A cargo vehicle's frame has a spine of two beams, and a rail along each side. This part ties a side rail to the nearer beam and carries the deck's edge.

- Measured from the vehicle's centreline, the beam's outer face is at 250 mm and the rail's inner face at 1000 mm. Both faces are upright and parallel.
- The tops of beam and rail are level, and this part must not rise above them, because deck bearers cross there.
- The beam is 200 mm high and the rail 100 mm. Both are structural steel tube.
- Worst load: a pallet with its truck at the deck's edge, 7 kN down at the rail, with no help from the neighbouring supports.
- Used outdoors, in spray from the wheels.
- 420 a year.

The part is a short cantilever: 7 kN at 750 mm gives 5.25 kN m at the beam. It also has to resist sideways bending when the rail is pushed fore and aft, and twist when a load sits on the rail to one side of it, so a closed section suits it better than an angle or a channel.

I take square tube of 100 × 100 × 5 mm in S355. Its section modulus is about 56 cm³, so the root sees 94 MPa. That leaves room for the welds, which are weaker than the tube in fatigue. The tip sinks about 1.7 mm.

At 100 mm high it matches the rail, and its top lies level with both neighbours. The whole end can be welded round, but not with a fillet everywhere. The top edge meets the beam's rounded corner, of 12 mm radius, where the gap grows from about 2 mm at the inside of the wall to 12 mm at the top. That seam takes the pull of the load, so it is filled over the full 5 mm of the wall and dressed flush. At the rail, whose corners have a radius of 8 mm, the top and bottom edges are filled in the same way.

Both ends are sawn square at 750 mm. There are no holes or notches, so one saw stop makes all of them, and the piece fits either way round and on either side. It is painted with the finished frame, which also covers the welds.

CAD program (CadQuery, mm):

```python
"""Outrigger. Drawn along x about its own middle, with its top at z = 0; on the vehicle it lies across, its middle 625 mm from the centreline."""

import cadquery as cq

HALF_W = 1100
BEAM = (200, 100, 8, 12)
RAIL = (100, 100, 5, 8)
INNER_Y = HALF_W - RAIL[1]
BEAM_Y = 200
OUTRIGGER_L = INNER_Y - BEAM_Y - BEAM[1] / 2

section = RAIL
length = OUTRIGGER_L

w, h, wall, r = section
middle = (0, 0, -h / 2)
bore = (
    cq.Workplane("XY", origin=middle)
    .box(length, w - 2 * wall, h - 2 * wall)
    .edges("|X")
    .fillet(r - wall)
)
tube = (
    cq.Workplane("XY", origin=middle)
    .box(length, w, h)
    .edges("|X")
    .fillet(r)
    .cut(bore)
)

result = tube
```
